- Black mask behind a robot's smoked visor; locates display, camera and microphone.
- Datum: nod axis y = z = 0, x = 0 at the middle, front −y.
- Visor: bonded at y = −46, 143.4 × 110.9, rounded outline. It has a 10 mm hole at z = 53, which the lens enters, and a 2 mm hole at z = −32 for the microphone.
- Display: 98 × 60 × 9, centred at z = 10, glass at y = −43.6, lit area 90 × 53.
- Camera: lens 9 across at z = 53; board seat y = −37.6, M2.5 at x = ±11.5.
- Microphone: rubber boot 10 × 5 at z = −32, hearing forward.
- Carrier: front face y = −32.6, M3 screws from behind at x = ±55, z = −12 and 32. Its foam pads, squeezed to 2 mm, press the display forward.
- Head shell slides on from behind. It has a slot 4 high at z = 15 on each side, where its skin lies near x = ±74, back to y = −22, and a neck slot 59 wide under the chin. Both slots must look filled.
- Neck shroud: radius 44.5 about the nod axis, moving. Its front edge comes no further forward than 58° from straight down, which keeps it below the display.
- 50 a year.

The frame carries little load but has many seats, so it is printed in black ABS. It lies on its front face, which comes out flat for bonding the visor and needs no supports.

The front wall is 2.4 mm thick, with a window the size of the lit area, so the display's border stays hidden. A low wall round the display leaves 0.3 mm of play. Posts bring camera and carrier screws to their own planes, with inserts in their ends.

The microphone's boot pushes into a 9.6 mm hole that grips it. A 3 mm port leads to the front.

Two keys, 3.7 mm high, fill the side slots. Their last 5 mm taper, so they find the slots as the shell slides on. A chin block 58 mm wide fills the neck slot, and its curved back clears the shroud by 1 mm.

The model, in CadQuery:

```python
"""Face frame."""

import cadquery as cq

GAP = 0.3
LEAD_IN = 0.5
INSERT_DEPTH = {2.5: 5.5, 3: 7}
BOSS_D = 10
DISPLAY_W, DISPLAY_H, DISPLAY_T, DISPLAY_GLASS = 98, 60, 9, 4
CAMERA_HOLES = [(-11.5, 0), (11.5, 0)]
MIC_D, MIC_T = 10, 5
RUNNING_GAP = 1
SHROUD_R = 44.5
FACE_LINE = [(0, 72.5), (25, 70.3), (47, 64), (63, 54.5), (70.5, 40), (74.5, 16), (76, -8), (73, -23.5), (58, -34), (30, -44), (0, -47)]
FACE_Y = -48
RIM_W = 4
CHIN_HALF = 29.5
CHIN_BACK = (-35, -35)
EAR_Y = -2
EAR_Z = 15
EAR_D = 40
KEY_H, KEY_X = 4, (67, 72.5)  # dark slot from the visor to each ear
KEY_LEAD = (5, 1)  # length and depth of the taper that finds the slot
VISOR_T, SCREEN_W, SCREEN_H, SCREEN_Z, CAMERA_Z, LENS_D = 2, 90, 53, 10, 53, 9
LENS_L = 10
MIC_Z, MIC_PORT, MIC_GROOVE = -32, 2, 3
MASK_Y = FACE_Y + VISOR_T
MASK_BACK, MASK_RIM_Y, CAMERA_Y = MASK_Y + 2.4, -39.5, FACE_Y + LENS_L + 0.4
MASK_SCREWS = [(55, -12), (55, 32)]
PAD_SQUEEZED = 2
CARRIER_Y = MASK_BACK + DISPLAY_T + PAD_SQUEEZED


def both(spots):
    """Each spot and its mirror image across x = 0."""
    return [(side * s[0], *s[1:]) for s in spots for side in (1, -1)]


def shifted(spots, by):
    return [(u + by[0], v + by[1]) for u, v in spots]


def span(half, mid=0):
    return mid - half, mid + half


def rounds(spots, d, start, end):
    """Cylinders along y at x z spots."""
    return cq.Workplane("XZ", origin=(0, start, 0)).pushPoints(spots).circle(d / 2).extrude(start - end)


def insert_holes(spots, size, face):
    return rounds(spots, size + 1, face, face - INSERT_DEPTH[size])


def block(x, y, z):
    centre = (sum(x) / 2, sum(y) / 2, sum(z) / 2)
    return cq.Workplane("XY", origin=centre).box(x[1] - x[0], y[1] - y[0], z[1] - z[0])


def outline_points(line, inset=0, count=48):
    """Points at even steps round a symmetric outline, given by its right half from top to bottom."""
    curve = cq.Edge.makeSpline([cq.Vector(*p) for p in line + [(-x, z) for x, z in line[-2:0:-1]]], periodic=True)
    return [curve.positionAt(k / count) + curve.tangentAt(k / count).cross(cq.Vector(0, 0, inset)) for k in range(count)]


def outline(line, inset, start, end):
    """The inset outline, extruded along y."""
    points = [(p.x, p.y) for p in outline_points(line, inset)[::-1]]
    return cq.Workplane("XZ", origin=(0, start, 0)).spline(points, periodic=True, makeWire=True).extrude(start - end)


CAMERA_SPOTS = shifted(CAMERA_HOLES, (0, CAMERA_Z))

# fills the neck slot from the visor to the shroud
low, high = FACE_LINE[-1][1] + RIM_W, SCREEN_Z - DISPLAY_H / 2
chin = (
    cq.Workplane("YZ")
    .polyline([(MASK_BACK, low), (MASK_RIM_Y - 1, low), CHIN_BACK, (CHIN_BACK[0], high), (MASK_BACK, high)])
    .close()
    .extrude(CHIN_HALF - LEAD_IN, both=True)
    .cut(cq.Workplane("YZ").circle(SHROUD_R + RUNNING_GAP).extrude(CHIN_HALF, both=True))
    .intersect(outline(FACE_LINE, RIM_W + GAP + 1, MASK_Y, 0))
)

# fills the slot beside an ear
tip, half = EAR_Y - EAR_D / 2 - 1, (KEY_H - GAP) / 2
flank = [(MASK_Y, half), (tip - KEY_LEAD[0], half), (tip, half - KEY_LEAD[1])]
key = (
    cq.Workplane("YZ", origin=(KEY_X[0], 0, 0))
    .polyline([(y, EAR_Z - z) for y, z in flank] + [(y, EAR_Z + z) for y, z in flank[::-1]])
    .close()
    .extrude(KEY_X[1] - KEY_X[0])
)

# the visor's outline, a gap inside the opening of the head's rim
frame = (
    outline(FACE_LINE, RIM_W + GAP, MASK_Y, MASK_RIM_Y)
    .cut(outline(FACE_LINE, RIM_W + GAP + 2, MASK_BACK, MASK_RIM_Y))
    .union(key)
    .union(key.mirror("YZ"))
)

cradle = block(
    span(DISPLAY_W / 2 + GAP + 1.6),
    (MASK_BACK, MASK_BACK + DISPLAY_GLASS),
    span(DISPLAY_H / 2 + GAP + 1.6, SCREEN_Z),
)
frame = (
    frame.union(cradle)
    .union(rounds(both(MASK_SCREWS), BOSS_D - 1, MASK_BACK, CARRIER_Y))
    .union(rounds(CAMERA_SPOTS, BOSS_D - 3, MASK_BACK, CAMERA_Y))
    .union(chin)
)

frame = (
    frame.cut(rounds([(0, MIC_Z)], MIC_D + LEAD_IN, MASK_BACK + MIC_T - 1, CARRIER_Y))
    .cut(block((0, CHIN_HALF), (MASK_BACK + 1, CARRIER_Y), span(MIC_GROOVE / 2, MIC_Z)))  # for the microphone's lead
    .cut(block(span(DISPLAY_W / 2 + GAP), (MASK_BACK, CARRIER_Y), span(DISPLAY_H / 2 + GAP, SCREEN_Z)))
    .cut(block(span(SCREEN_W / 2), (MASK_Y, MASK_BACK), span(SCREEN_H / 2, SCREEN_Z)))
    .cut(rounds([(0, CAMERA_Z)], LENS_D + 0.4, MASK_Y, MASK_BACK))
    .cut(rounds([(0, MIC_Z)], MIC_D - 0.4, MASK_BACK, CARRIER_Y))  # grips the rubber boot
    .cut(rounds([(0, MIC_Z)], MIC_PORT + 1, MASK_Y, MASK_BACK))
    .cut(insert_holes(both(MASK_SCREWS), 3, CARRIER_Y))
    .cut(insert_holes(CAMERA_SPOTS, 2.5, CAMERA_Y))
)

result = frame
```
